Two soles a year are needed for a small biped that pushes itself over with one outer toe. On each sole stands a servo holder, 42.5 mm wide over its walls, resting on the floor from 15.5 mm ahead of the sole's middle to 17 mm behind it. Its walls turn inward at the bottom with an outside radius of 2 mm, and have M2 threads 9 mm ahead of and behind the middle, 3.1 mm above the floor. The hip axis passes 9.5 mm inboard of the middle and 1 mm behind it; the other leg's is 54 mm away, and both feet turn inward by 16° together without touching. The full 5 N can rest on one front corner, where an 8 mm square rubber pad is glued underneath. The robot walks on dry, flat tables.

The sole should be as long as the turning feet allow, for balance and toe reach. At 100 x 44.5 mm, the inner toe corners still clear each other by 1.4 mm with both feet turned in by 16°.

I bend it from 1 mm 5052-H32 aluminium as a shallow channel that fits the holder's 42.5 mm. The flanges are 6 mm high and do two jobs. They take the holder's screws from the side, so nothing sticks out below. They also stiffen the toe: 5 N on a pad 30 mm ahead of the holder gives 150 N mm, about 15 MPa in half the channel, where flat sheet would see about 40 MPa and spring visibly more.

The flange ends are cut off 3 x 3 mm. A 1.2 mm hole sits near each corner of the floor. All holes lie close to the bends and are drilled after bending.

CAD program (FreeCAD, mm):

```python
"""Foot tray. Origin in the middle of its underside, 1 mm below the face that the holder rests on."""

import FreeCAD as App
import Part
from FreeCAD import Vector

T = 1.0  # bracket sheet
M2_CLEAR = 2.2
SERVO_L = 40
SERVO_PLAY = 0.5  # standard cases are up to 0.4 longer than their name
HOLDER_W = SERVO_L + SERVO_PLAY + 2 * T
TRAY_L, TRAY_W, TRAY_H, TRAY_CORNER = 100, HOLDER_W + 2 * T, 6, 3  # bent to fit its holder
FLANGE_SCREWS = (-9, 9)  # each has 2.5 turns in the holder: 0.1 N m tightens it to 250 N, and it strips at about 600
FLANGE_SCREW_Z = 4.1  # clear of the holder's bend
CORNER_HOLE_D, CORNER_HOLE_GRID = 1.2, (37, 95)


def rounded_block(width, length, z0, z1, radius):
    """Block centred on the Z axis, its two lower long edges rounded."""
    block = Part.makeBox(width, length, z1 - z0, Vector(-width / 2, -length / 2, z0))
    edges = [e for e in block.Edges
             if abs(e.CenterOfMass.z - z0) < 1e-6 and abs(e.CenterOfMass.y) < 1e-6]
    return block.makeFillet(radius, edges)


def channel(width, depth, length, t=T):
    """U bent to a radius of one thickness: the outside of its web lies on the XY plane, its legs point to +Z."""
    outside = rounded_block(width, length, 0, depth, 2 * t)
    inside = rounded_block(width - 2 * t, length, t, depth, t)
    return outside.cut(inside)


def grid_of(width, length):
    return [(i * width / 2, j * length / 2) for i in (-1, 1) for j in (-1, 1)]


tray = channel(TRAY_W, TRAY_H, TRAY_L)

side = Part.makePolygon([
    Vector(-TRAY_W, -TRAY_L / 2, 0),
    Vector(-TRAY_W, TRAY_L / 2, 0),
    Vector(-TRAY_W, TRAY_L / 2, TRAY_H - TRAY_CORNER),
    Vector(-TRAY_W, TRAY_L / 2 - TRAY_CORNER, TRAY_H),
    Vector(-TRAY_W, -TRAY_L / 2 + TRAY_CORNER, TRAY_H),
    Vector(-TRAY_W, -TRAY_L / 2, TRAY_H - TRAY_CORNER),
    Vector(-TRAY_W, -TRAY_L / 2, 0),
])
tray = tray.common(Part.Face(side).extrude(Vector(2 * TRAY_W, 0, 0)))

holes = [Part.makeCylinder(M2_CLEAR / 2, 2 * TRAY_W, Vector(-TRAY_W, y, FLANGE_SCREW_Z), Vector(1, 0, 0))
         for y in FLANGE_SCREWS]
holes += [Part.makeCylinder(CORNER_HOLE_D / 2, T, Vector(x, y, 0))
          for x, y in grid_of(*CORNER_HOLE_GRID)]
tray = tray.cut(holes)

result = tray.removeSplitter()
Part.show(result)
```
